The middle bone of a robot thumb is needed, 1,000 a year. It is visible and shaped like a thumb.

Datum: its joint with the thumb's carrier; y toward the pad, z toward the tip. All pins are 2.5 mm. The three that hinge or push this bone are each held by an M1.6 pan-head screw in either end, with a head 3.2 mm across.

- **At the datum** it straddles the carrier and its bushes, 14.8 mm wide in all.
- **At y = -6.3, z = -3.2** a pin takes a push rod in the middle, up to 345 N, and a link on each side. The links' outer faces are 14.7 mm apart.
- **At y = -4.9, z = 22.7** the end segment hinges on a tongue 8 mm wide. Its spring needs an edge to bear on at y = -4.5, z = 16.1.
- **Inside**, a link 2 mm thick runs from the carrier at y = 1.6, z = 4 to the end segment at y = -10.2, z = 17.7. The pin at that far end must be fitted from the side.
- **Outside**, a rubber band 0.9 mm thick lies flush round it. Its edges are wavy, at z = 5 to 9 and z = 18 to 21.
- **At the rear** the bone slides under the thumb's two covers, which are 19.6 mm apart inside at their widest. At full bend their rim reaches y = 4.9, z = 5.9.

This bone is a shell with a fork at each end and a tunnel between them. Milling such deep pockets would take long, so it is die-cast in A380. One slide enters from each end, and all pockets widen toward their mouths.

The rear fork is 15 mm wide at its floor, which clears the carrier's bushes by 0.1 mm a side. The front fork is 8.4 mm wide at the spring's ledge, for the 8 mm tongue. A slot between the forks passes the link.

Flat spots on the outside, flush with the pins' ends, give the screws' heads a square seat, 17.4 mm apart at the rear and 14.4 mm at the front. At the push pin each cheek is then about 1.1 mm thick. Even if the whole 345 N reached the cheeks, the pressure would be 345 / (2 × 1.1 × 2.5) = 63 MPa.

The pin holes are reamed in line to 2.52 mm after casting. A 2.7 mm hole through both sides lets the link's pin in, and the band hides its ends.

The model, in build123d:

```python
"""Thumb middle segment."""

import math
from bisect import bisect
from functools import cache
from itertools import accumulate
from build123d import *

PIN = 2.5
PIN_SLIP = PIN + 0.02
LEAD_IN = 0.3
LINK_SLOT = 2.4
DRAFT = math.tan(math.radians(1))
VALLEYS = (-16.5, 2.8, 22)
TONGUE_W = 8
SLEEVE_T = 0.9
SPRING_EDGE = (0.4, -6.6)


def digit(rows, back, palm):
    """Rows of a symmetric limb from z, half width, back, pad side and widest line; a sixth number is that row's own fullness of the back."""
    return tuple((z, -half, half, y0, y1, mid, *(own or [back]), palm, 0) for z, half, y0, y1, mid, *own in rows)


END_JOINT, PUSH_PIN = (-4.9, 22.7), (-6.3, -3.2)
END_LINK_END = (-5.3, -5)
CARRIER_W = 12
CHEEK_GAP = 15
ACCESS_D = 2.7
PIVOT_LENGTHS = {"Base": 19.4, "Middle": 17.4, "End": 14.4}
MIDDLE_SPOT_FACES = [(place, PIVOT_LENGTHS[name] / 2) for place, name in (((0, 0), "Middle"), (PUSH_PIN, "Middle"), (END_JOINT, "End"))]
CHEEK_CORNER, END_FORK_W = (4.5, 6.1), TONGUE_W + 0.4  # the middle segment's notch for the covers' rim at full bend, and its end fork at the ledge
PIVOT_PAD, PIVOT_PAD_X = [(-1.4, 0, 2.2), (-5.8, 1.6, 2.4), (*PUSH_PIN, 2.4)], 9.7  # the raised flat round the two rear screws on each side
SKIRT, SKIRT_W = [(-21, -8.4), (-5, -10.2, 20), (6, -3), (6, -20), (-21, -20)], 17.7  # the middle segment steps in where it slides under the covers
THUMB_MIDDLE = digit([(-18, 9.1, -15.4, 8.2, -4), (-13, 9.25, -15.9, 8.2, -4), (-7, 9.4, -16.6, 8.2, -4), (0, 9.5, -17.7, 7.8, -4), (6, 9.5, -16.9, 5.8, -4.5),
                      (14, 9.1, -16.8, 3.2, -5), (22, 8.4, -15.9, 1.2, -5), (28, 8, -15, 0.6, -5)], 3.2, 3.2)


def section(z, x0, x1, y0, y1, mid, back, palm, dip, spans, lean):
    """A rounded outline at height z, in two halves that lean in from the widest line."""
    x, half, edges = (x0 + x1) / 2, (x1 - x0) / 2, []
    for high, n, count in ((y1 - mid, palm, spans[1]), (y0 - mid, back, spans[0])):
        p, q = n * max(1, half / abs(high)) ** 1.4, n * max(1, abs(high) / half) ** 1.4
        turns = [math.pi * (k / 400 - math.sin(k * math.pi / 100) / (4 * math.pi)) for k in range(401)]
        rise = [abs(math.sin(t)) ** (2 / q) if 0 < k < 400 else 0 for k, t in enumerate(turns)]
        fine = [(x + (half - lean * abs(high) * r) * math.copysign(round(abs(math.cos(t)), 12) ** (2 / p), math.cos(t)), mid + high * r) for t, r in zip(turns, rise)]
        run = [0, *accumulate(map(math.dist, fine, fine[1:]))]
        points = [fine[0]]
        for k in range(1, count):
            i = bisect(run, run[-1] * k / count) - 1
            part = (run[-1] * k / count - run[i]) / (run[i + 1] - run[i])
            u, v = (a + (b - a) * part for a, b in zip(fine[i], fine[i + 1]))
            points.append((u, v + (high < 0) * dip * sum(math.exp(-((u - at) / 4) ** 2) for at in VALLEYS)))
        ways = [Vector(-lean * abs(high), way * high).normalized() * (run[-1] / count) for way in (1, -1)]
        edges.append(Edge.make_spline([Vector(u, v, z) for u, v in (*points, fine[-1])], ways, parameters=list(range(count + 1)), scale=False))
    return Wire(edges)


def even(rows, count):
    """Rows at even steps on smooth curves that never overshoot the given ones."""
    steps = [math.hypot(b[0] - a[0], max(abs(v - u) for u, v in zip(a[1:5], b[1:5]))) for a, b in zip(rows, rows[1:])]
    rates = [[(v - u) / h for u, v in zip(a, b)] for a, b, h in zip(rows, rows[1:], steps)]
    slopes = [rates[0], *([2 * p * q / (p + q) if p * q > 0 else 0 for p, q in zip(a, b)] for a, b in zip(rates, rates[1:])), rates[-1]]
    out = []
    for i in range(count):
        s, k = i * sum(steps) / (count - 1), 0
        while k < len(steps) - 1 and s > steps[k]:
            s, k = s - steps[k], k + 1
        t, h = s / steps[k], steps[k]
        out.append([(1 + 2 * t) * (1 - t) ** 2 * a + t * (1 - t) ** 2 * h * p + t * t * (3 - 2 * t) * b + t * t * (t - 1) * h * q
                    for a, b, p, q in zip(rows[k], rows[k + 1], slopes[k], slopes[k + 1])])
    return out


@cache
def body(rows, inset=0, closed=0, count=14, spans=(12, 12), lean=0):
    """A smooth solid through rows, inset under their skin; closed is -1 or 1 where the lower or upper end is a dome."""
    if inset and closed:
        end, far = (rows[-1][0], rows[0][0])[::closed]
        rows = [(r[0] - closed * inset * max(0, 1 - abs(r[0] - end) / 8) - closed * (r[0] == far), r[1] + inset, r[2] - inset, r[3] + inset, r[4] - inset, *r[5:])
                for r in rows if min(r[2], r[4] - r[5], r[5] - r[3]) > inset + 0.9]
    rows = even(rows, count)
    if inset and not closed:
        near = [(rows[max(k - 1, 0)], rows[min(k + 1, count - 1)]) for k in range(count)]
        rows = [(r[0], *(r[i] + inset * math.hypot(1, (b[i] - a[i]) / (b[0] - a[0])) * (1 if i % 2 else -1) for i in range(1, 5)), *r[5:]) for r, (a, b) in zip(rows, near)]
    return Solid.make_loft([section(*r, spans, lean) for r in rows])


def side(x=0):
    return Plane.YZ.offset(x)


def level(z=0):
    return Plane.XY.offset(z)


def outline(plane, corners):
    """A polygon; a third number rounds that corner."""
    with BuildSketch(plane) as sketch:
        turn = sum(a[0] * b[1] - a[1] * b[0] for a, b in zip(corners, [*corners[1:], corners[0]]))
        Polygon(*[c[:2] for c in corners][::1 if turn > 0 else -1], align=None)
        for u, v, radius in (c for c in corners if len(c) > 2):
            fillet(sketch.vertices().sort_by_distance((u, v))[0], radius)
    return sketch.sketch


def belt(plane, wheels):
    """The outline that runs anticlockwise round circles (u, v, radius): 0 is a corner, a negative radius a hollow."""
    spans = []
    for (u0, v0, r0), (u1, v1, r1) in zip(wheels, [*wheels[1:], wheels[0]]):
        a = math.atan2(v1 - v0, u1 - u0) - math.acos((r0 - r1) / math.hypot(u1 - u0, v1 - v0))
        out = Vector(math.cos(a), math.sin(a))
        spans.append((Vector(u0, v0) + out * r0, Vector(u1, v1) + out * r1))
    with BuildSketch(plane) as sketch:
        with BuildLine():
            for (a, b), (c, _) in zip(spans, [*spans[1:], spans[0]]):
                Line(a, b)
                if (c - b).length > 1e-6:
                    TangentArc(b, c, tangent=b - a)
        make_face()
    return sketch.sketch


def box(u0, u1, v0, v1, radius=0):
    return [(u, v, radius) if radius else (u, v) for u, v in ((u0, v0), (u1, v0), (u1, v1), (u0, v1))]


def discs(plane, places, d):
    with BuildSketch(plane) as sketch:
        with Locations(*places):
            Circle(d / 2)
    return sketch.sketch


def cross_holes(places, d, width=0, plane=Plane.YZ, ends=(1, -1)):
    """Pin holes; in a piece of the given width their ends have a lead-in."""
    extrude(discs(plane, places, d), 15, both=True, mode=Mode.SUBTRACT)
    if width:
        add([lead_in(plane, place, d, end * width / 2) for place in places for end in ends], mode=Mode.SUBTRACT)


def lead_in(plane, place, d, at):
    return post(*(plane.from_local_coords((*place, at + math.copysign(1, at) * z)) for z in (-LEAD_IN - 0.1, 0.1)), d - 0.2, 1)


def post(a, b, d, taper=DRAFT):
    """A drafted boss or core pin, d across at a and widening toward b."""
    way = Vector(b) - Vector(a)
    return Solid.make_cone(d / 2, d / 2 + taper * way.length, way.length, Plane(a, z_dir=way))


def core(half, y0, y1, z0, z1, radius=0.5, flare=0, draft=2, ramp=None):
    """A drafted pocket from its floor at z0 to its mouth at z1. A ramp (dy, dz) fills the corner between floor and back wall."""
    def ring(z, inset=0):
        grow = draft * DRAFT * abs(z - z0)
        return outline(level(z), box(-half - grow, half + grow, y0 - grow + inset, y1 + grow + flare * (z - z0) / (z1 - z0), radius))

    with BuildPart() as pocket:
        loft([*([ring(z0, ramp[0]), ring(z0 + ramp[1])] if ramp else [ring(z0)]), ring(z1)], ruled=True)
    return pocket.part


def plus(a, b):
    return tuple(u + v for u, v in zip(a, b))


END_LINK_PIVOT = plus(END_JOINT, END_LINK_END)


def spot_faces(faces, d):
    add([post((s * x, *place), (s * 12, *place), d, 2 * DRAFT) for place, x in faces for s in (1, -1)], mode=Mode.SUBTRACT)


@cache
def band_zone():
    with BuildPart() as zone:
        extrude(outline(side(), [(-22, 12), (-13, 6.3, 6), (-6.5, 7.4, 6), (1, 4.4, 6), (12, 9.4), (12, 23), (-0.5, 19.6, 4), (-4.8, 17.4, 4.4), (-9.6, 21, 3), (-22, 20)]), 12, both=True)
    return zone.part


def middle_outside():
    with BuildPart() as recess:
        add(band_zone())
        add(body(THUMB_MIDDLE, SLEEVE_T), mode=Mode.SUBTRACT)
    with BuildPart() as segment:
        add(body(THUMB_MIDDLE))
        extrude(belt(side(), [(-21, -6.2, 0), (-13.2, -6.4, 0), (-4.9, -6.9, 8.2), (3.6, -8.6, 0), (1.8, -5.9, 0), (0, 0, 5.8), (*CHEEK_CORNER, 0), (12, 7.4, 0), (12, 24, 0), (-0.6, 21.1, -0.4),
                              (*END_JOINT, 3.7), (-11, 24, -1.8), (-21, 22, 0)]), 12, both=True, taper=1, mode=Mode.INTERSECT)
        add(recess.part, mode=Mode.SUBTRACT)
        for toward in (1, -1):
            extrude(outline(side(toward * (SKIRT_W / 2 + 1)), SKIRT), 1, dir=(-toward, 0, 0), taper=30, mode=Mode.SUBTRACT)
            extrude(belt(side(toward * PIVOT_PAD_X), PIVOT_PAD), 0.85, dir=(-toward, 0, 0), taper=-68)
        spot_faces(MIDDLE_SPOT_FACES, 3.35)
    return segment.part


def middle_pockets():
    """From below: the fork round the links, room for the carrier, link tunnel. From above: the end fork, with a ledge on each side for the spring's leg."""
    half, (edge, ledge) = END_FORK_W / 2, plus(END_JOINT, SPRING_EDGE)
    return ([core(CHEEK_GAP / 2, -14.2, 14, 3.4, -19, 2, draft=1), core(CARRIER_W / 2 + 0.3, -4, 14.5, 6.9, -19), core(4.4, -13.2, -0.6, 13.6, -19, flare=12.3)],
            [core(half, -13.5, -1.1, ledge, 29), core(half - 0.12, -13.3, edge - 1.6, 13.6, 29, 0.2), core(half - 0.12, edge + 0.1, -1.3, 13.6, 29), core(LINK_SLOT / 2 + 0.1, -9, -2, 13.6, 29)])


with BuildPart() as segment:
    add(middle_outside())
    for pocket in sum(middle_pockets(), []):
        add(pocket, mode=Mode.SUBTRACT)
    cross_holes([place for place, _ in MIDDLE_SPOT_FACES], PIN_SLIP)
    cross_holes([END_LINK_PIVOT], ACCESS_D)  # way in for the link pin, under the band

result = segment.part
```
